The drive axle of a robot's track runs between two 4.76 mm aluminium plates. Each plate needs a housing for the axle's bearing.

- Bearing: 6203-2RS, 17 x 40 x 12 mm. Its outer ring stands still. Its inboard face lies 13.5 mm inboard of the plate's outer face.
- The plate has a 50.3 mm hole and four 5.5 mm holes on a 70 mm circle. Screws can only come from inside the frame.
- The inner plate's housing takes a 17 x 28 x 5 mm lip seal. The outer one takes a 28 x 4 mm cap. One design should serve both.
- A chain wheel turns 9.1 mm outside the inner plate.
- Track shoes sweep past 53 mm from the axle's centre.
- Radial load: 3 kN at peak.
- Mud, water and grit. 400 a year.

All the faces that matter are round and share one axis, so the housing is turned from C45 bar. Its 50 mm boss sits in the plate's hole and takes the radial load: 3,000 / (50 x 4.76) = 13 MPa on the aluminium.

The flange is 91 mm across, which keeps it 7.5 mm inside the sweep of the shoes. It is 5.5 mm thick and clears the chain wheel by 3.6 mm. That thickness also holds the threads: an M5 x 10 screw through the plate reaches 5.2 mm into it and doesn't come out at the face.

From the inner end, a 40.02 mm seat runs 12.2 mm deep. The ring slides in and keeps 0.2 mm of float, so the two bearings never clamp each other. Behind it a 33 mm relief clears the turning inner ring. The outer end has a 28 mm bore, 5.3 mm long, which takes either seal or cap.

The part in CadQuery (millimetres):

```python
"""Bearing housing."""

import math
import cadquery as cq

LEAD_IN = 0.5
AXLE_BEARING = (17, 40, 12, 24.4)
SLIDING_FIT, END_FLOAT = 0.02, 0.2  # play of the rings that stand still: on the diameter, and at each end
HOUSING_SEAT = AXLE_BEARING[1] + SLIDING_FIT
HOUSING_DEPTH = AXLE_BEARING[2] + END_FLOAT
HOUSING_D, HOUSING_T, HOUSING_BOSS, HOUSING_L, HOUSING_PCD = 91, 5.5, 50, 19, 70
HOUSING_RELIEF = 33
RELIEF_DEPTH = 1.5
SEAL_D = 28


def sin(degrees):
    return math.sin(math.radians(degrees))


def cos(degrees):
    return math.cos(math.radians(degrees))


def polar(r, degrees):
    return r * cos(degrees), r * sin(degrees)


HOUSING_HOLES = [polar(HOUSING_PCD / 2, 45 + 90 * k) for k in range(4)]


def make_bearing_housing():
    """Holds a 6203 bearing, and its seal or cap; the flange's outer face is z = 0."""
    seat, seal, floor, c = HOUSING_SEAT / 2, SEAL_D / 2, HOUSING_L - HOUSING_DEPTH, LEAD_IN
    housing = (
        cq.Workplane("XZ")
        .polyline([
            (seal, c), (seal + c, 0),
            (HOUSING_D / 2 - c, 0), (HOUSING_D / 2, c),
            (HOUSING_D / 2, HOUSING_T), (HOUSING_BOSS / 2, HOUSING_T),
            (HOUSING_BOSS / 2, HOUSING_L - c), (HOUSING_BOSS / 2 - c, HOUSING_L),
            (seat + c, HOUSING_L), (seat, HOUSING_L - c),
            (seat, floor), (HOUSING_RELIEF / 2, floor),
            (HOUSING_RELIEF / 2, floor - RELIEF_DEPTH), (seal, floor - RELIEF_DEPTH),
        ])
        .close()
        .revolve(360, (0, 0, 0), (0, 1, 0))
    )
    holes = cq.Workplane("XY").pushPoints(HOUSING_HOLES).circle(5 / 2).extrude(HOUSING_L, both=True)
    return housing.cut(holes)


result = make_bearing_housing()
```
